A small camera watches a row of ultrasonic probes from above, and this piece holds it; a crawler has two, so 80 are needed a year. The places below hold with the carrier raised; lowered for work, it leans 38° forward, so that the camera looks down. With the lift pivot as datum, the carrier is an upright plate 9.5 mm thick that ends 93 mm up and has M5 threads 20 mm forward, 73 and 86 mm up. The camera is a sealed 36 mm cube of 70 g that looks forward, with its back 34 mm forward and its centre 133 mm up; on its back stands a rib 10 thick, 32 high and 9 deep, with three M3 threads across it, 11 mm apart and 5 mm behind the cube. Its cable leaves from the cube's side, toward the crawler's middle, 10 mm in front of the cube's back. Everything is sprayed, and a caught fall jerks it with 11 g.

The load is small: 0.07 kg at 11 g is about 8 N. What matters is that the camera can't twist out of aim, so the stalk grips both neighbours from two sides.

Below it is a fork, with a 9.7 mm slot over the plate and 6 mm cheeks. Two M5 screws through one cheek fix it. Above, a slot of 10.2 × 32.4 mm takes the camera's rib, with M3 screws from both sides.

Slots from below and from the front in one lump suit powder printing in PA12, which doesn't rust and gives a little in a knock.

The body is 22 mm wide and up to 30 deep between the slots, then tapers to 15 at the top behind the camera. Below the camera the front comes only 4 mm further forward, and nothing stands beside the cube, where the cable leaves. The side faces' edges are chamfered 1 mm.

The model, in CadQuery:

```python
"""Camera stalk, drawn upright from the lift pivot: forward is -x, up is y."""

import cadquery as cq

POST_T = 9.5
STALK_W, STALK_SCREWS = 22, [(-20, 73), (-20, 86)]  # with the stalk upright
CAMERA, CAMERA_AT, CAMERA_SCREW_PITCH = 36, (-34, 133), 11

CAMERA_SCREWS = [(CAMERA_AT[0] + 5, CAMERA_AT[1] + k * CAMERA_SCREW_PITCH) for k in (-1, 0, 1)]

x, top = CAMERA_AT[0], CAMERA_AT[1] + CAMERA / 2
# corners (x, y) or (x, y, fillet radius)
corners = [(x, top + 1), (x, top - CAMERA - 2), (x - 4, 104, 10), (x - 4, 79, 4), (-26, 65, 4), (-8, 65, 6), (-8, 104, 20), (-19, top + 1, 3)]

stalk = cq.Workplane("XY").polyline([c[:2] for c in corners]).close().extrude(STALK_W / 2, both=True)
for cx, cy, r in (c for c in corners if len(c) == 3):
    stalk = stalk.edges("|Z").edges(cq.selectors.NearestToPointSelector((cx, cy, 0))).fillet(r)
stalk = stalk.faces("|Z").edges().chamfer(1)

# slot for the post
stalk = stalk.cut(cq.Workplane("XY").box(50, 40, POST_T + 0.2).translate((-20, 74, 0)))
# slot for the camera's rib
stalk = stalk.cut(cq.Workplane("XY").box(20, CAMERA - 3.6, 10.2).translate((x, CAMERA_AT[1], 0)))

stalk = stalk.cut(cq.Workplane("XY").pushPoints(STALK_SCREWS).circle(5.5 / 2).extrude(STALK_W, both=True))
stalk = stalk.cut(cq.Workplane("XY").pushPoints(CAMERA_SCREWS).circle(3.4 / 2).extrude(STALK_W, both=True))

result = stalk
```
